The globe of a kerosene lantern, 105 mm in diameter and weighing 195 g, stands on a round plate that tips back by 80° for cleaning, and a guard must keep the globe on it and fend off knocks. With the plate's axis and the underside of its rim as datum, the rim has a radius of 38.5 mm and is 5 mm high, and the guard is fixed to it on the side of −y; on the side of +y the globe has an ear 10 mm wide, level on top at a height of 57.4 mm, reaching from 50.5 to 55.5 mm out. A 2.5 mm wire that guards the opposite side crosses on both sides at y = 0, 25.3 mm up and 59.7 mm from the axis, where for each mm toward −y it rises 0.62 mm and runs 0.26 mm outward, and an upright stands 61 mm out beyond the ear. The guard must come off the ear by hand, outdoors, on 100,000 lanterns a year.

A single loop of 2.5 mm wire can guard the glass and hold its ear. It is bent from hard-drawn mild steel wire, whose spring lets a hand push it off the ear.

Both ends lie against the plate's rim, 3.2 mm up and 27° to either side of −y, where they are spot-welded. From there the loop rises at 32° round the globe and crosses on top of the ear, 53.3 mm from the axis. It hides little of the light, and when the plate is tipped it holds the globe's 2 N.

At y = 0 the wire runs 62.8 mm out, 3.07 mm beyond the other loop. Not all of that is room: seen along y, both wires lean outward by about 25° as they rise, so their axes pass only 3.07 × cos 25° = 2.78 mm apart, which leaves just over 0.2 mm between the plated wires. That is why half the loop's width is 64.4 mm: at 64 mm the axes would pass 2.48 mm apart, and the 2.5 mm wires would cut 0.02 mm into each other. Beside the ear it stays 6 mm inside the upright.

Large bends, 46 and 50 mm in radius, follow the round glass. The cut ends get a chamfer of 0.3 mm before plating, as square ones would be sharp to the hand. 10 µm of nickel keeps off rust only indoors; outdoors rust comes through its pores, so the nickel must be 30 µm thick.

CAD program (FreeCAD, mm):

```python
"""Outer guard. Its z = 0 lies 81 mm below the underside of the plate's rim."""

from math import atan2, cos, radians, sin, tan

import FreeCAD as App
import Part
from FreeCAD import Vector

light_wire = 2.5  # both guards
plate_r = 38.5
guard_tilt, guard_z, guard_end, guard_top, guard_radii = 32, 84.2, 27, 53.3, (46, 50)
guard_width = 64.4  # half the loop's width, from the axis to the wire's middle; this loop runs outside the other one
end_chamfer = 0.3  # on both cut ends, before plating
tilt, end = radians(guard_tilt), radians(guard_end)
touch_r = plate_r + light_wire / 2
guard_touch = (touch_r * sin(end), -touch_r * cos(end))
guard_plane = App.Placement(
    Vector(0, guard_touch[1], guard_z), App.Rotation(Vector(1, 0, 0), guard_tilt)
)


def guard_points(half):
    """The right half of a slanting loop, in its own plane: its end, then the start, middle and end of its two bends."""
    r1, r2 = guard_radii
    slope = atan2(sin(end) / cos(tilt), cos(end))
    corner = (half - guard_touch[0]) * tan(slope)
    top = (guard_top - guard_touch[1]) / cos(tilt)
    half_turn = (radians(90) - slope) / 2
    setback = r1 * tan(half_turn)
    return [
        Vector(guard_touch[0] - 3 * cos(end), -3 * sin(end) / cos(tilt), 0),
        Vector(half - setback * cos(slope), corner - setback * sin(slope), 0),
        Vector(half - r1 + r1 * cos(half_turn), corner + setback - r1 * sin(half_turn), 0),
        Vector(half, corner + setback, 0),
        Vector(half, top - r2, 0),
        Vector(half - r2 + r2 * cos(radians(45)), top - r2 + r2 * sin(radians(45)), 0),
        Vector(half - r2, top, 0),
    ]


def guard_path(half):
    """A slanting loop whose ends lie along the plate's rim, on the side of -y."""
    right = guard_points(half)
    left = [Vector(-p.x, p.y, 0) for p in right]
    r = [guard_plane.multVec(p) for p in right]
    l = [guard_plane.multVec(p) for p in left]
    curves = [
        Part.LineSegment(r[0], r[1]),
        Part.Arc(r[1], r[2], r[3]),
        Part.LineSegment(r[3], r[4]),
        Part.Arc(r[4], r[5], r[6]),
        Part.LineSegment(r[6], l[6]),
        Part.Arc(l[6], l[5], l[4]),
        Part.LineSegment(l[4], l[3]),
        Part.Arc(l[3], l[2], l[1]),
        Part.LineSegment(l[1], l[0]),
    ]
    return Part.Wire([c.toShape() for c in curves])


path = guard_path(guard_width)
d = light_wire

start, bend = [guard_plane.multVec(p) for p in guard_points(guard_width)[:2]]

profile = Part.Wire([Part.Circle(start, bend - start, d / 2).toShape()])
guard = path.makePipeShell([profile], True, False)
end_edges = [e for f in guard.Faces if isinstance(f.Surface, Part.Plane) for e in f.Edges]
result = guard.makeChamfer(end_chamfer, end_edges)
Part.show(result)
```
